A live metal bar, 31 × 10 × 15 mm, joins five wires at 500 V DC and needs an insulating holder. Take the wires' axis at the bar's centre as datum. The bar reaches 5 mm behind it and 10 in front. Four wires enter from below at ±6.4 and ±12.4 mm, in 4.6 mm holes, and one leaves upwards at 0 from a 6 mm hole. Clamp screws are turned from the front. The holder snaps by hand onto a plate 3 mm thick, whose face is 11.5 mm behind the datum, through two slots of 2.6 × 6.6 mm centred at ±10.3. The box floor is 21 mm behind. A separate cap will hook on at the ends, its edge 4.6 mm in front of the datum along the long sides; 8 mm of creepage is wanted from bar to cap edge. Air reaches 80 °C. 20,000 a year.

This is a tub in flame-retardant PA6, with walls of 1.2 to 1.5 mm and 0.1 to 0.25 mm of play beside the bar. The mould parts on the wires' axis. Two slides, drawn along the wires, shape the legs and feet, as the legs' barbs would lock in a straight pull, and core the wire sleeves. These reach 4.5 mm beyond the bar's faces and keep fingers off it.

The rim stands 1 mm above the bar. From the bar over the rim and down the outside, the creepage passes 8 mm before it reaches a cap edge at 4.6 mm.

Two legs, 1.2 mm thick and 6 wide, go through the slots and catch with 0.5 mm barbs, with 0.2 mm to spare behind the plate. Over 8.3 mm of free length the strain is 1.5 × 1.2 × 0.5 / 8.3² = 1.3 %, easy for PA6. Two feet at ±15 mm stand on the plate, so pressure on a screw doesn't load the legs.

A barb at each end takes the cap. Three small ears stand at the level of the axis.

The model, in build123d:

```python
"""Junction body."""

from build123d import *

DRAFT = 1
LOW_DRAFT = 0.6
PLAY = 0.2
PLATE_T = 3
PLATE_Z = -67.5
JUNCTION_AT = (-25.5, -37, -56)
BAR, BAR_FLOOR, JUNCTION_WALL, JUNCTION_TOP = (31, 10, 15), -5, 1.4, 11  # 8 mm of creepage from the bar to the cap's edge
TUB = (BAR[0] + 0.4 + 2 * JUNCTION_WALL, BAR[1] + 0.4 + 2 * JUNCTION_WALL)
WAYS = (-12.4, -6.4, 6.4, 12.4)
WAY_BORE, OUTLET_BORE, SLEEVE_END, EAR_HOLE = 4.6, 7, 9.5, (8.3, 9.8)
EARS = [(-8.4, 11, 3), (-0.4, -13, 2.7), (*EAR_HOLE, 2.8)]  # x, y, radius
LEG_X = 11.5
LEG = (1.2, 6)
FEET_X = (-15, 15)
BARB = (0.5, 4)
CUT = Mode.SUBTRACT


def rect(w, h, r=0, at=((0, 0),)):
    with BuildSketch() as s, Locations(*at):
        RectangleRounded(w, h, r) if r else Rectangle(w, h)
    return s.sketch


def span(x0, x1, y0, y1, r=0):
    """A rectangle between two x and two y."""
    return rect(abs(x1 - x0), abs(y1 - y0), r, [((x0 + x1) / 2, (y0 + y1) / 2)])


def disc(d, at=((0, 0),)):
    with BuildSketch() as s, Locations(*at):
        Circle(d / 2)
    return s.sketch


def poly(*points, plus=None):
    with BuildSketch() as s:
        Polygon(*points, align=None)
        if plus:
            add(plus)
    return s.sketch


def pull(sketch, start, end, draft=0, mode=Mode.ADD, plane=Plane.XY):
    """Extrudes a sketch from start to end along the plane's normal, narrowing by the draft."""
    with BuildPart() as prism:
        for face in sketch.faces():
            extrude(face if face.normal_at().Z > 0 else -face, abs(end - start), taper=draft)
    solid = prism.part if end > start else prism.part.mirror(Plane.XY)
    add(plane.offset(start).location * solid, mode=mode)


def pull_both(sketch, half, plane=Plane.XY):
    for end in (half, -half):
        pull(sketch, 0, end, LOW_DRAFT, plane=plane)


bottom, plate, side = BAR_FLOOR - JUNCTION_WALL, PLATE_Z - JUNCTION_AT[2], TUB[1] / 2 - 1
catch = plate - PLATE_T - PLAY
leg = [(-LEG[0], BAR_FLOOR), (0, BAR_FLOOR), (0, catch), (BARB[0], catch), (BARB[0], catch - 0.5), (-0.4, catch - 2.5), (-LEG[0], catch - 2.5)]
with BuildPart() as p:
    for end in (JUNCTION_TOP, bottom):
        pull(rect(*TUB, 1.5), 0, end, DRAFT)
    pull(disc(WAY_BORE + 2, [(x, 0) for x in WAYS]), side, SLEEVE_END, plane=Plane.XZ)
    pull(disc(OUTLET_BORE + 1.8), -side, -SLEEVE_END, plane=Plane.XZ)
    for x, y, r in EARS:
        pull(span(x - r, x + r, 0, y), -1.6, 0)
        pull(disc(2 * r, [(x, y)]), -1.6, 0)
    pull(disc(2.8, [EAR_HOLE]), -2, 0, mode=CUT)
    for s, x in zip((-1, 1), FEET_X):
        pull_both(poly(*[(s * (LEG_X + dx), z) for dx, z in leg]), LEG[1] / 2, Plane.XZ)
        pull_both(span(x - 0.7, x + 0.7, BAR_FLOOR, plate), side, Plane.XZ)
    pull(rect(TUB[0] - 2 * JUNCTION_WALL + 0.1, TUB[1] - 2 * JUNCTION_WALL + 0.1), JUNCTION_TOP, BAR_FLOOR, LOW_DRAFT, CUT)
    pull(disc(WAY_BORE, [(x, 0) for x in WAYS]), 0, SLEEVE_END, mode=CUT, plane=Plane.XZ)
    pull(disc(OUTLET_BORE), 0, -SLEEVE_END, mode=CUT, plane=Plane.XZ)
    for s in (1, -1):
        x = TUB[0] / 2
        pull(poly((s * (x - 0.5), 0), (s * (x + BARB[0]), 0), (s * (x + BARB[0]), 0.5), (s * (x - 0.5), 2.5)), -BARB[1] / 2, BARB[1] / 2, plane=Plane.XZ)

result = p.part
```
